- The chamber round a mower's spinning blades. It rises and falls in a fixed skirt.
- Datum: the cutter's axis on the cutting plane, x forward, z up, in mm.
- Blades sweep 220 across, z -3 to 20. A fan of 192 turns above them, its blades up to z = 33.
- Roof: a carrier stands on it at z = 58. A 76 mm motor passes through, and a 160 mm plate is clamped below by four 4.2 mm screws on radius 48, at 45°.
- Underside at z = -4: side strips screwed on at (-74, ±109), (4, ±132), (79, ±131), and a comb at (-103, ±81). The comb covers a rear exit 144 wide and 26 high.
- Grass must enter from the front.
- Room: x -146 to 147, y ±148, corner radii 147 behind and 70 ahead.
- Loads: 180 N on the front lip; a lost 3 g blade at 35 m/s.
- Wet grass. 10,000 a year.

Wet clippings stick and stones hit, so the chamber is glass-filled polypropylene, which takes up no water. It is moulded with 3 mm walls.

The sides stand 143 mm from the axis, which leaves 30 mm between blade tips and wall for clippings to travel. They rise almost upright past the blades, then lean in by about 35 mm to the roof. That slope guides the fan's air round and leaves no deep corner to clog under the roof. Wet clippings can still lodge behind the screw bosses, which stand 4 to 6 mm off the wall at the rim.

Across the front a slot 12 mm high lets standing grass in, and the bars that cross it run on upward to stiffen the wall above. The rear exit is cut to the comb's size. The roof has a 76.6 mm hole for the motor and is clamped between carrier and plate, so metal backs it where the load enters.

Eight screw bosses reach down to the rim and are hollowed from above to avoid thick lumps. A lost blade carries 1.8 J; that is to be tested.

Left open from z = -4 to 8, the front slot would be a hazard: the lower blades turn at z = 0, so a lost one could fly out ahead with no wall to stop it. So 23 upright bars cross the slot from the lip down to the rim, round both corners too, with gaps of 11 mm at most: grass still comes in, but a blade 18 mm wide can't pass flat. One that tips on edge, or a splinter, still could. The bars are about 2.5 mm thick and 14 mm deep, and clear the blade tips by 15 mm. If the whole 180 N meets the end of one bar square to the wall, it bends at about 27 MPa, against some 70 that the plastic bears. Sideways it would be about 140 MPa, and the bar would break. A push from ahead meets the corner bars partly sideways, and the outermost bear only about 95 N of it. A broken bar leaves a gap that a blade can pass, so the chamber must then be replaced before the mower runs again. Wet clippings can lodge between the bars too. The test of the lost blade must take in these bars.

The model, in CadQuery:

```python
"""Blade guard. x runs forward from the rear axle and z up from the lawn: the brief's datum lies at x = 243, z = 60."""

import cadquery as cq
from math import cos, hypot, radians, sin, tan

SIDES = (1, -1)  # left, right
WALL = 3
RIB_DRAFT = 0.6
BOSS = 8.5
PILOT = 3.3
CLEAR = 4.6
CUT = 60
CUTTER_X = 243
GUARD = [(100, 143, 142), (384, 143, 66)]
GUARD_LOW, GUARD_TOP = CUT - 4, CUT + 58
STRIP_SCREWS = [(169, 109), (247, 132), (322, 131)]
COMB_R = 131
COMB_SPAN = 38
CARRIER_SCREW_R = 48
CUTTER_MOTOR_R = 38


def pairs(points):
    """Each point on the left, then on the right."""
    return [(x, side * y) for side in SIDES for x, y in points]


def polar(r, angle):
    return r * cos(radians(angle)), r * sin(radians(angle))


def lean(height, draft):
    return abs(height) * tan(radians(draft))


def posts(points, z0, z1, d, draft):
    """Round, d across at z0, narrowing toward z1 by the draft."""
    cone = cq.Solid.makeCone(d / 2, d / 2 - lean(z1 - z0, draft), z1 - z0)
    return cq.Workplane(origin=(0, 0, z0)).pushPoints(points).eachpoint(lambda loc: cone.moved(loc), True)


def outline(by, z):
    """The guard's plan at height z, moved inward. The rear corners are elliptic, to leave a flat between them."""
    (rear, half, rear_r), (front, _, front_r) = GUARD
    x0, x1, y1 = rear + rear_r, front - front_r, half - front_r
    side = half - by
    across = min(rear_r - by, 0.96 * side)
    y0 = side - across

    def line(a, b):
        return cq.Edge.makeLine(cq.Vector(*a, z), cq.Vector(*b, z))

    def front_corner(y, start):
        return cq.Edge.makeCircle(front_r - by, pnt=cq.Vector(x1, y, z), angle1=start, angle2=start + 90)

    def rear_corner(y, start):
        return cq.Edge.makeEllipse(rear_r - by, across, pnt=cq.Vector(x0, y, z), angle1=start, angle2=start + 90)

    return cq.Wire.assembleEdges([
        line((x0, -side), (x1, -side)),
        front_corner(-y1, 270),
        line((front - by, -y1), (front - by, y1)),
        front_corner(y1, 0),
        line((x1, side), (x0, side)),
        rear_corner(y0, 90),
        line((rear + by, y0), (rear + by, -y0)),
        rear_corner(-y0, 180),
    ])


def drawn_in(levels, wall):
    """The levels of the guard, moved in by a wall. The open start runs 1 past its rim."""
    normals = []
    for (z0, by0), (z1, by1) in zip(levels, levels[1:]):
        length = hypot(z1 - z0, by1 - by0)
        normals.append(((z1 - z0) / length, (by0 - by1) / length))
    moved = []
    for k, (z, by) in enumerate(levels):
        faces = [(h, v, wall) for h, v in normals[max(k - 1, 0):k + 1]]
        if k == 0:
            faces.append((0, 1, -1))
        elif k == len(levels) - 1:
            faces.append((0, -1, wall))
        hh = sum(h * h for h, v, t in faces) + 0.02
        hv = sum(h * v for h, v, t in faces)
        vv = 2 * sum(v * v for h, v, t in faces) + 0.02
        aim_h = sum(h * t for h, v, t in faces)
        aim_v = 2 * sum(v * t for h, v, t in faces)
        share = hh * vv - 2 * hv * hv
        inward = (aim_h * vv - hv * aim_v) / share
        rise = (hh * aim_v - 2 * hv * aim_h) / share
        if k == 0:
            rise = -1
        elif z == GUARD_TOP:
            rise = -wall
        moved.append((z + rise, by + inward))
    return moved


def fold(a, p, b, before, after, steps=12):
    """Points along the round at p, which starts and ends at these distances from it."""
    start = p + (a - p).normalized() * before
    end = p + (b - p).normalized() * after
    weight = cos((p - a).getAngle(b - p) / 2)
    points = []
    for k in range(steps + 1):
        t = k / steps
        u, v, w = (1 - t) ** 2, 2 * t * (1 - t) * weight, t ** 2
        points.append((start * u + p * v + end * w) * (1 / (u + v + w)))
    return points


def guard_body(wall=0):
    """A smooth solid through the levels; with wall, the room inside."""
    levels = [(GUARD_LOW, 0), (GUARD_LOW + 32, 0.8), (GUARD_TOP, 36), (GUARD_TOP, 48)]
    if wall:
        levels = drawn_in(levels, wall)
    track = [cq.Vector(by, by, z) for z, by in levels]
    lower = fold(*track[:3], 6, 6)
    upper = fold(*track[1:], 9, 12)
    bands = [([track[0], lower[0]], True), (lower, False), ([lower[-1], upper[0]], True), (upper, False)]
    faces = [cq.Face.makeFromWires(outline(p.x, p.z)) for p in (track[0], upper[-1])]
    for rows, ruled in bands:
        band = cq.Solid.makeLoft([outline(p.x, p.z) for p in rows], ruled)
        faces += [face.copy() for face in cq.Workplane(obj=band).faces("not |Z").vals()]
    return cq.Workplane(obj=cq.Solid.makeSolid(cq.Shell.makeShell(faces)))


def guard_gates(reach=10):
    """Grass comes in under the front lip, and leaves through the comb."""
    gates = []
    for x0, x1, width, height in ((346, GUARD[1][0] + reach, 300, 12), (GUARD[0][0] - reach, 140, 144, 26)):
        gates.append(
            cq.Workplane(origin=((x0 + x1) / 2, 0, GUARD_LOW - 1))
            .rect(x1 - x0, width)
            .extrude(height + 1, taper=3)
        )
    return gates


def slot_bars():
    """They cross the front slot down to the rim, square to the wall, with gaps narrower than a blade. Above the slot they stiffen the wall"""
    front, half, r = GUARD[1]
    places = [(k * 12.5, 0) for k in range(-6, 7)] + [(side * (half - r), side * angle) for side in SIDES for angle in range(10, 59, 12)]
    inner, outer = r - 16, r - WALL / 2
    bars = []
    for y, angle in places:
        u, v = polar((inner + outer) / 2, angle)
        plane = cq.Plane(origin=(front - r + u, y + v, 110), xDir=(*polar(1, angle), 0), normal=(0, 0, -1))
        bars.append(cq.Workplane(plane).rect(outer - inner, 3.5).extrude(110 - GUARD_LOW, taper=RIB_DRAFT).val())
    return cq.Workplane().newObject(bars)


def comb_screws():
    return [(CUTTER_X + x, y) for x, y in pairs([polar(COMB_R, 180 - COMB_SPAN)])]


def guard_boss_cores(d=5.4):
    """They hollow the bosses from above, down to the ends of the screws' holes"""
    return posts(pairs(STRIP_SCREWS) + comb_screws(), GUARD_LOW + 15, GUARD_TOP, d, -0.55)


inside, feet = guard_body(WALL / 2), pairs(STRIP_SCREWS) + comb_screws()

part = guard_body().cut(guard_body(WALL))
for gate in guard_gates():
    part = part.cut(gate)

part = part.union(inside.intersect(posts(feet, GUARD_LOW, 105, BOSS, -RIB_DRAFT)))
part = part.union(inside.intersect(slot_bars()))

part = part.cut(posts(feet, GUARD_LOW, GUARD_LOW + 16, PILOT, 0.55)).cut(guard_boss_cores())

top = cq.Workplane(origin=(CUTTER_X, 0, GUARD_TOP - 4))
part = part.cut(top.circle(CUTTER_MOTOR_R + 0.3).extrude(4))
part = part.cut(top.polarArray(CARRIER_SCREW_R, 45, 360, 4).circle(CLEAR / 2).extrude(4))

result = part
```
